We need the lid for one side of a robot's electronics box. Behind it are circuit boards on a 48 V, 31 A bus, so it must not feed a fire. It comes off for service and takes only knocks and handling.

Datum: x rearwards from the shoulder axis, y up from the box's underside, mm. The box's flat side runs from x=-72 to 193. Its top is at y=187.5 as far as x=14, then falls in an R351 arc to y=138.5 at the back. The upper corners are R16 in front and R8 behind.

The opening lies 13 mm inside that outline and is 8 mm deep before the bay widens. It bends round a screw boss at (-57,159), 7 mm from its centre. M4 threads are at (-57,6.5), (46,6.5), (184.5,6.5), (-57,159), (46,180) and (183,136.5).

Dry factory halls, 1,000 a year.

A lid over a high-current bus should be insulating and self-extinguishing, so I use PC-ABS V0. At 1,000 a year a simple mould pays back, and it forms lip, countersinks and face in one shot.

The cover is a 3.5 mm plate with the box's own outline. Its edge is chamfered over the outer 2 mm, except along the bottom, where it stays nearly square.

A lip 2.5 mm deep enters the opening with 1.2 mm clearance. It places the cover roughly while the screws go in, and the screws do the rest. The lip follows the bend round the front boss, and at 1.6 to 1.8 mm it is thinner than the plate.

Six countersinks take M4 flat heads 0.2 mm below the flat face, so nothing sticks out beyond it. The two under the roof, at (46,180) and (183,136.5), run out into the chamfer. At (46,180), 6 mm from the edge, the head's rim stands up to 0.4 mm out of the slope. It is still below the face, and the countersink is whole up to a radius of 4.1 mm, so the head is held all round. An S-shaped groove, 4 mm wide and 1.2 mm deep, crosses the face and leaves 2.3 mm under it.

CAD program (build123d, mm):

```python
"""Near side cover, lying face up with the rear to the right.

z = 0 lies on the box. The box's underside, y = 0 in the brief, is at y = 276 (BOX_Z) here."""

import math
from build123d import *

CLEAR = {3: 3.4, 4: 4.5, 5: 5.5, 6: 6.6, 8: 9}
SINK_R = 4.7
BACK = 193
BOX_Z = 276
BOX_TOP = 463.5
BOX_FRONT = -72
ROOF_START, ROOF_END, BOX_NOSE_R = 14, 414.5, 16
ROOF_R = ((BACK - ROOF_START) ** 2 + (BOX_TOP - ROOF_END) ** 2) / (2 * (BOX_TOP - ROOF_END))
BOX_LIP = 13
SIDE_T, SIDE_CHAMFER = 3.5, 2.5
SIDE_SCREWS = [(-57, 282.5), (46, 282.5), (184.5, 282.5), (-57, 435), (46, 456), (183, 412.5)]
GROOVE, GROOVE_BEND, GROOVE_W, GROOVE_DEPTH = [(-80, 309), (-3, 309), (148, 385.5), (200, 385.5)], 90, 4, 1.2
ADD = Mode.ADD
CUT = Mode.SUBTRACT
CENTRE = [(0, 0)]


def level(z):
    return Plane.XY.offset(z)


def turned(profile, at=CENTRE, mode=ADD, plane=Plane.XY):
    """A profile of (radius, height), revolved about the plane's normal at each point."""
    solid = Solid.revolve(Face(Wire.make_polygon([(r, 0, z) for r, z in profile])), 360, Axis.Z)
    add([plane.location * Pos(x, y) * solid for x, y in at], mode=mode)


def countersunk(top, at):
    """For an M4 ISO 10642 screw, through from z = 0."""
    turned([(0, 0), (CLEAR[4] / 2, 0), (CLEAR[4] / 2, top - SINK_R + CLEAR[4] / 2), (SINK_R, top), (0, top)], at, CUT)


def ruled(sections):
    return Solid.make_loft([s.faces()[0].outer_wire() for s in sections], ruled=True)


def box_profile(inset=0, bulge=0, floor=BOX_Z):
    """The box from the side: round nose, flat top, a roof that falls to the back."""
    front, back, top = BOX_FRONT - bulge + inset, BACK - inset, BOX_TOP - inset
    roof_r = ROOF_R - inset
    eave = top - roof_r + math.sqrt(roof_r ** 2 - (back - ROOF_START) ** 2)
    with BuildSketch() as side:
        with BuildLine():
            Polyline((ROOF_START, top), (front, top), (front, floor), (back, floor), (back, eave))
            TangentArc((ROOF_START, top), (back, eave), tangent=(1, 0))
        make_face()
        fillet(side.vertices().sort_by_distance((front, top, 0))[0], max(BOX_NOSE_R - inset, 5))
        fillet(side.vertices().sort_by_distance((back, eave, 0))[0], max(8 - inset, 4))
    return side.sketch


def box_mouth(grow=0):
    x, z = SIDE_SCREWS[3]
    with BuildSketch() as mouth:
        add(box_profile(BOX_LIP - grow, floor=BOX_Z + BOX_LIP - grow))
        with Locations((x - 10, z)):
            SlotCenterToCenter(20, 14 - 2 * grow, mode=CUT)
    return mouth.sketch


rim, face = box_profile(), box_profile(SIDE_CHAMFER, floor=BOX_Z + 0.4)
r = (GROOVE_W ** 2 / 4 + GROOVE_DEPTH ** 2) / (2 * GROOVE_DEPTH)
with BuildLine() as groove:
    FilletPolyline([(x, y, SIDE_T + r - GROOVE_DEPTH) for x, y in GROOVE], radius=GROOVE_BEND)
with BuildPart() as lip:  # locates the cover in the frame's mouth
    add(ruled([level(-2.5) * box_mouth(-1.3), level(0) * box_mouth(-1.2)]))
    add(ruled([level(-2.5) * box_mouth(-2.9), level(0) * box_mouth(-3)]), mode=CUT)
with BuildPart() as cover:
    add(ruled([rim, level(SIDE_T - 2) * box_profile(0.05, floor=BOX_Z + 0.05), level(SIDE_T) * face]))
    with BuildSketch(Plane((*GROOVE[0], SIDE_T + r - GROOVE_DEPTH), z_dir=(1, 0, 0))):
        Circle(r)
    sweep(path=groove.line, mode=CUT)
    add(lip.part)
    countersunk(SIDE_T, SIDE_SCREWS)

result = cover.part
```
